One plate near the middle of the left grab shell has two jobs. Places are mm outward and upward from the shell's pivot. At (19, 97) it holds a 32 mm cylinder pin with 72 kN on it, and at (-20, -57) a 32 mm link pin with up to 92 kN.

It passes its torque to a 70 mm tube at (85, 19). A 6 mm skin lies on the tube, starting near the crown, and may be notched for you up to 35 mm from its edge. The room across the grab is 14 mm, between the eyes of cylinder and link.

A locking plate for the link pin is screwed to its face with two M8, at (-7, -33) and (7, -54.5). A 35 mm welding mandrel, and later a hex key, must pass along the pivot axis. Quantity: 150 a year.

Both loads go to the same tube, so one plate from pin to pin is simpler than two and lets part of the force cross directly. It is 12 mm thick, which leaves 1 mm to each eye.

Lobes of 28 mm surround the pin bores. Beside the lower one 92 kN / (24 × 12) mm² gives about 320 MPa, so I use 450 HB wear plate.

Since it carries the most torque, the plate rings the tube completely, with about 14 mm of metal round the outward side of a 70.4 mm hole and 9 mm at the thinnest, in the skin's notch. Its upper edge comes up through the notch and ends flush with the skin, where it can be welded too.

A 36 mm hole on the pivot axis lets the mandrel and the key through; it carries nothing. The plate is laser cut, then the two 32 mm bores and the M8 threads are made while it is still loose and flat.

The model, in FreeCAD:

```python
"""Link lug. The left shell's inner lever runs on down to the link. The hole on the pivot's axis lets the jig's mandrel and the key for the pivot pin through."""

import FreeCAD as App
import Part
from FreeCAD import Vector
from math import acos, asin, atan2, cos, degrees, hypot, radians, sin

PIVOT_X, PIVOT_Z = 148, 370
TUBE_AT = (85, 19)  # shell tube, from the pivot
LEVER_AT = (19, 97)  # cylinder pin, from the pivot: its arm is 97 open and 35.6 shut
LUG_X = -20  # lower pin of the timing link, inboard of the left pivot: the link has like arms on both shells as they meet
MAIN_D, PIN_D = 35, 32  # pivot pins, and lever and link pins
BLADE_GAP = 1  # a shim between the edges at the trial fit, when the stop blocks are welded on against the ears
BLADE_BEVEL = (8, 14)
LIP_T = 12
SKIN_T = 6
SKIN_R = 18
SKIN_K = 0.43
SKIN_SLOPE, SKIN_FLATS, SKIN_BENDS = 6, (89, 21, 24, 63, 16, 16), (11, 11, 15, 20, 15, 12)
TUBE_D = 70
TUBE_PLAY = 0.4
LEVER_T = 12
LEVER_R = 28
LEVER_FOOT = 17
LEVER_RING_R, SKIN_NOTCH = 49, 35  # the inner plate rings the tube, through a notch in the skin
HOLDER = (22, 46)
HOLDER_PITCH = 26
HOLDER_BITE = 5
HOLDER_LEAN = 34


def polar(origin, length, angle):
    return origin[0] + length * cos(radians(angle)), origin[1] + length * sin(radians(angle))


def turned(point, angle):
    return polar((0, 0), hypot(*point), degrees(atan2(point[1], point[0])) + angle)


def skin_point(along, out=0):
    """Point and heading so far along the skin's flat blank, and so far out from its inner face."""
    heading = -SKIN_SLOPE
    point = polar(TUBE_AT, TUBE_D / 2, heading + 90)
    for flat, bend in zip(SKIN_FLATS, SKIN_BENDS):
        if along <= flat + 1e-6:
            break
        centre = polar(polar(point, flat, heading), SKIN_R, heading - 90)
        along -= flat + radians(bend) * (SKIN_R + SKIN_K * SKIN_T)
        heading -= bend
        point = polar(centre, SKIN_R, heading + 90)
    return polar(polar(point, along, heading), out, heading + 90), heading


BEND_LENGTHS = [radians(bend) * (SKIN_R + SKIN_K * SKIN_T) for bend in SKIN_BENDS]
BEND_STARTS = [sum(SKIN_FLATS[:k + 1]) + sum(BEND_LENGTHS[:k]) for k in range(len(SKIN_BENDS))]
BENDS_END = BEND_STARTS[-1] + BEND_LENGTHS[-1]
LIP_X = skin_point(BENDS_END)[0][0]
EDGE = (LIP_X + LIP_T + BLADE_BEVEL[0], -PIVOT_Z)
SWING = degrees(atan2(EDGE[0], PIVOT_Z) + asin((PIVOT_X - BLADE_GAP / 2) / hypot(*EDGE)))
STROKE = 2 * (turned(LEVER_AT, -SWING)[0] - LEVER_AT[0])
SEEN_OPEN = (-2 * PIVOT_X - LEVER_AT[0], LEVER_AT[1])
SEEN_SHUT = turned((SEEN_OPEN[0] - STROKE / 2, turned(LEVER_AT, -SWING)[1]), SWING)
LUG_AT = (LUG_X, ((hypot(*SEEN_SHUT) ** 2 - hypot(*SEEN_OPEN) ** 2) / 2 - LUG_X * (SEEN_SHUT[0] - SEEN_OPEN[0])) / (SEEN_SHUT[1] - SEEN_OPEN[1]))
HOLDER_AT = polar(LUG_AT, PIN_D / 2 - HOLDER_BITE + HOLDER[0] / 2, HOLDER_LEAN)
HOLDER_SCREWS = [polar(polar(HOLDER_AT, 2, HOLDER_LEAN), s * HOLDER_PITCH / 2, HOLDER_LEAN + 90) for s in (1, -1)]


def closed_face(bends):
    """A face of arcs (start, middle, end) and sharp corners (point,), joined by straight lines."""
    bends = [[Vector(*point) for point in bend] for bend in bends]
    edges = []
    for here, after in zip(bends, bends[1:] + bends[:1]):
        if len(here) == 3:
            edges.append(Part.Arc(*here).toShape())
        if (here[-1] - after[0]).Length > 1e-5:
            edges.append(Part.makeLine(here[-1], after[0]))
    return Part.Face(Part.Wire(edges))


def outline_face(*lobes):
    """An outline that runs anticlockwise over corners (x, y), round lobes (x, y, radius) and through hollows (x, y, -radius)."""
    lobes = [(*lobe, 0)[:3] for lobe in lobes]
    normals = [degrees(atan2(b[1] - a[1], b[0] - a[0]) - acos((a[2] - b[2]) / hypot(b[0] - a[0], b[1] - a[1]))) for a, b in zip(lobes, lobes[1:] + lobes[:1])]
    bends = []
    for lobe, start, end in zip(lobes, normals[-1:] + normals[:-1], normals):
        sweep = (end - start) % 360 if lobe[2] > 0 else -((start - end) % 360)
        bends.append([polar(lobe, lobe[2], start + sweep * f) for f in ((0, 0.5, 1) if lobe[2] else (0,))])
    return closed_face(bends)


def make_shell_arm(lobes, holes):
    """A plate that is welded on the shell tube, with bores (place, diameter); it rings the tube."""
    arm = outline_face(*lobes).extrude(Vector(0, 0, LEVER_T))
    for place, diameter in [(TUBE_AT, TUBE_D + TUBE_PLAY), *holes]:
        arm = arm.cut(Part.makeCylinder(diameter / 2, LEVER_T, Vector(*place)))
    return arm


def lever_back():
    return [skin_point(LEVER_FOOT, SKIN_T + 3)[0], (*LEVER_AT, LEVER_R)]


def lever_ring():
    """Round the tube, and up through the skin's notch, flush with it."""
    return [(*TUBE_AT, LEVER_RING_R), *[skin_point(along, out)[0] for along, out in ((SKIN_NOTCH, 0), (SKIN_NOTCH, SKIN_T), (LEVER_FOOT, SKIN_T))]]


holes = [(LEVER_AT, PIN_D), ((0, 0), MAIN_D + 1), (LUG_AT, PIN_D), *[(place, 8) for place in HOLDER_SCREWS]]  # M8

result = make_shell_arm([*lever_ring(), *lever_back(), (*LUG_AT, LEVER_R)], holes)
Part.show(result)
```
